Requirements for the rim round the top of a bench-top bath, front and two sides. x from the middle, y from the front, z from the bench.

- Outside 400 mm wide, front corners of 16 mm radius; a wall stands behind at y 235.
- An 8 mm deck, edges at x ±196 and y 4, top at z 235, is welded inside.
- The closed lid lies at z 236 as far back as y 198.
- Behind y 199.5, hinge feet stand on the deck up to z 244; their sides should be covered.
- It holds the top of a clear guard, which ends at z 226. On the right the guard has a notch, y 98 to 134 from z 210 up, to be hidden.
- On the right, a socket body of 30 x 8 mm passes at y 116, z 217. M3 screws hold it and a cover plate at y 62, 96, 136 and 196, same height.
- Wet hands, solvent drips. 200 a year.

The rim follows its neighbours up and down, which costs nothing in a laser-cut strip. I use 4 mm 5052-H32: it welds to the deck, bends to a 12 mm inside radius, and gives M3 screws about six turns of thread without nuts behind.

The top edge is flush with the deck at z 235, so the lid clears it by 1 mm. Behind y 199 it steps up to 244 and covers the hinge feet. The lower edge lies at z 207 along the right and most of the front, 3 mm below the guard's notch. Left of x -89 a jog takes it down to 194.

The socket's opening is 31 x 9 mm, half a millimetre free all round. After bending, the open edges are broken on the mill. The threads are tapped in a jig, and paint follows the welding of the deck.

The model, in build123d:

```python
"""Upper band."""

import math
from build123d import *

HALF_W = 200
BATH_DEPTH = 235
CORNER_R = 16
BAND_T = 4
BAND_IN = HALF_W - BAND_T
UPPER_BAND_Z, UPPER_JOG = (194, 207), (-102, -89)
DECK_TOP = 235
STEP_Y = 199
STEP_TOP = 244
STRAP_Y = 116
PLUG_Z = 217
SIDE_SCREW_Y = [62, STRAP_Y - 20, STRAP_Y + 20, 196]
LEFT = (-1, 0, 0)
ADD, CUT = Mode.ADD, Mode.SUBTRACT
FROM_BASE = (Align.CENTER, Align.CENTER, Align.MIN)
PLAN, SIDE, FACE = Plane.XY, Plane.YZ, Plane.XZ  # sketches in (x, y), (y, z) and (x, z)


def outline(corners):
    """A sketch from its corners (u, v) or (u, v, radius)."""
    points, runs = [Vector(c[0], c[1]) for c in corners], []
    for k, (p, c) in enumerate(zip(points, corners)):
        back, on = (points[k - 1] - p).normalized(), (points[(k + 1) % len(points)] - p).normalized()
        r, half = c[2] if len(c) > 2 else 0, math.radians(back.get_angle(on)) / 2
        runs.append([p + back * (r / math.tan(half)), p + (back + on).normalized() * (r / math.sin(half) - r), p + on * (r / math.tan(half))] if r else [p])
    edges = []
    for run, after in zip(runs, runs[1:] + runs[:1]):
        edges += [Edge.make_three_point_arc(*run)] if len(run) == 3 else []
        edges += [Edge.make_line(run[-1], after[0])] if (after[0] - run[-1]).length > 1e-6 else []
    return Face(Wire(edges))


def rectangle(us, vs, r=0):
    return outline([(us[0], vs[0], r), (us[1], vs[0], r), (us[1], vs[1], r), (us[0], vs[1], r)])


def about(middle, size):
    return middle - size / 2, middle + size / 2


def prism(plane, sketch, span, mode=ADD):
    """Extrudes a sketch over a span of the remaining product axis."""
    way = Vector(*map(abs, plane.z_dir))
    extrude(Pos(way * min(span)) * (plane * sketch), abs(span[1] - span[0]), dir=way, mode=mode)


def block(xs, ys, zs, r=0, mode=ADD):
    prism(PLAN, rectangle(xs, ys, r), zs, mode)


def pegs(points, way, d, length, mode=ADD):
    with Locations(*[Plane(p, z_dir=way) for p in points]):
        Cylinder(d / 2, length, align=FROM_BASE, mode=mode)


def holes(points, way, d, depth):
    pegs(points, way, d, depth, CUT)


def bent(path, t, r):
    """The section of a bent sheet: path is one face's corners, the metal lies to its left, r is the inside radius."""
    points = [Vector(*p) for p in path]
    ways = [(b - a).normalized() for a, b in zip(points, points[1:])]
    lefts = [Vector(-w.Y, w.X) for w in ways]
    near, far = [path[0]], [tuple(points[0] + lefts[0] * t)[:2]]
    for p, a, b, m, n in zip(points[1:], ways, ways[1:], lefts, lefts[1:]):
        inward, q = a.cross(b).Z > 0, p + (m + n) * (t / (1 + m.dot(n)))
        near.append((p.X, p.Y, r + t * inward))
        far.append((q.X, q.Y, r + t * (not inward)))
    return outline([*near, path[-1], tuple(points[-1] + lefts[-1] * t)[:2], *far[::-1]])


def bath_wall(inset, t):
    """The U that runs round the bath, inset from the outside."""
    x = HALF_W - inset
    return bent([(-x, BATH_DEPTH - 0.2), (-x, inset), (x, inset), (x, BATH_DEPTH - 0.2)], t, CORNER_R - inset - t)


(low, high), (x0, x1) = UPPER_BAND_Z, UPPER_JOG
with BuildPart() as part:
    prism(PLAN, bath_wall(0, BAND_T), (low, STEP_TOP))
    block((-HALF_W, HALF_W), (0, STEP_Y), (DECK_TOP, STEP_TOP), mode=CUT)
    prism(FACE, outline([(HALF_W, high), (x1, high, 8), (x0, low, 8), (x0 - 10, low), (x0 - 10, low - 5), (HALF_W, low - 5)]), (0, BATH_DEPTH), CUT)
    prism(SIDE, rectangle(about(STRAP_Y, 31), about(PLUG_Z, 9), 1), (BAND_IN, HALF_W), CUT)  # sensor socket
    holes([(HALF_W, y, PLUG_Z) for y in SIDE_SCREW_Y], LEFT, 3, BAND_T)

result = part.part
```
